Three of these stand in the mouth of each four-bay drive cage, 60,000 a year, and steer the flanks of carriers 28 mm thick at a pitch of 35 mm. About 0.7 l/s of cooling air must get through each. Measured from the floor and the mouth's front, the seats are the undersides of two 1 mm bridges, at z = 2 and z = 107, each with a 2.6 mm hole at y = 10. The lower bridge runs from y = 3.2 to 16.8 and is 10.6 mm wide inside. Behind each seat a tab 4.5 mm wide has its front at y = 19.2; one stands up to z = 6.5, the other hangs to z = 103. People drawing the cage out may pull forward at mid-height with 150 N.

A channel 6.6 mm wide leaves 28.4 mm between neighbours, and its two 20 mm legs make 1 mm sheet stiff over 106 mm of height. It is galvanised steel: a compound die cuts blank and vents flat, a second die coins the legs' back edges, then a forming die presses the channel.

Head and foot are flat tongues, 7.6 mm wide, riveted to the bridges. The legs stop 2.5 mm from each end, which clears the lower bridge by 0.5 mm. They straddle the tabs with 0.1 mm of play in all, so one rivet an end is enough against turning.

Twelve vents of 4.6 x 4 mm open 221 mm², about 3 m/s at 0.7 l/s.

The weak spot is the neck between web and tongue, 2.6 x 1 mm. Half of 150 N gives 29 MPa there on average, but the notch beside it peaks far higher, so a first article must be pulled.

Fingers that draw the cage out hook behind the legs' back edges, which could cut at 150 N if they were left square, as sheared. Both corners of each edge are therefore coined to a radius of 0.3 mm, with 0.4 mm of flat between them.

The part in CadQuery (millimetres):

```python
"""Divider. The origin is the middle of the web's front, level with the foot's underside:
1.1 mm behind the mouth's front and 1 mm above the floor."""

import cadquery as cq

T, R = 1, 1  # thickness, inside radius
MID = T / 2
BEND = R + T
SIDES = (-1, 1)
FROM_EDGE = (True, False, False)
ROOF = 109.5  # underside of the top plate
BRIDGE_Y = 10
FOOT_BRIDGE_H = 3
HEAD_BRIDGE_H = 2.5
KEY_Y = 9.2
DIVIDER_Y, DIVIDER_W = 1.1, 6.6
DIVIDER_D = 20
DIVIDER_Z = FOOT_BRIDGE_H - 2 * T  # its foot lies under the floor's bridge
DIVIDER_L = ROOF - HEAD_BRIDGE_H - DIVIDER_Z
LEG_END = 2.5
EDGE_R = 0.3  # coined on the legs' back edges, where fingers pull
FOOT_W, FOOT_Y, FOOT_HOLE_Y, FORK_Y = 7.6, 3, BRIDGE_Y - DIVIDER_Y, BRIDGE_Y - DIVIDER_Y + KEY_Y - 0.2
DIVIDER_VENT_W, DIVIDER_VENT_H = DIVIDER_W - 2 * T, 4  # the vents end halfway round the bends
VENT_ZS = [11.3 + 8 * i for i in range(12)]
RIVET_HOLE = 2.6

# Half a channel, its end drawn round; after the next cut only a neck joins it to the foot
divider = (
    cq.Workplane()
    .box(DIVIDER_W, DIVIDER_D, DIVIDER_L / 2, centered=FROM_EDGE)
    .edges("not(>Y or >Z)")
    .fillet(BEND)
    .faces(">Y or >Z")
    .shell(-T)
)

for side in SIDES:  # parts the legs from the foot
    gap = (
        cq.Workplane(origin=(side * DIVIDER_W / 2, BEND, 0))
        .box(2 * BEND, 2 * DIVIDER_D, 2 * LEG_END, centered=(True, False, True))
        .edges("|X")
        .fillet(MID)
    )
    divider = divider.cut(gap)

# coined back edges, on the legs only
divider = divider.edges("|Z and >Y").edges(">Z").fillet(EDGE_R)

# riveted foot, forked round its key
foot = (
    cq.Workplane(origin=(0, FOOT_Y, 0))
    .box(FOOT_W, DIVIDER_D - FOOT_Y, T, centered=FROM_EDGE)
    .edges("|Z")
    .fillet(MID)
)
fork = cq.Workplane(origin=(0, FORK_Y, 0)).box(DIVIDER_W - 2 * T, DIVIDER_D - FORK_Y, T, centered=FROM_EDGE)
rivet_hole = cq.Workplane(origin=(0, FOOT_HOLE_Y, -T)).circle(RIVET_HOLE / 2).extrude(3 * T)
divider = divider.union(foot).cut(fork).cut(rivet_hole)

divider = divider.mirror("XY", (0, 0, DIVIDER_L / 2), union=True)

vents = (
    cq.Workplane()
    .pushPoints([(0, 0, z) for z in VENT_ZS])
    .box(DIVIDER_VENT_W, 2 * BEND, DIVIDER_VENT_H)
)
divider = divider.cut(vents)

result = divider
```
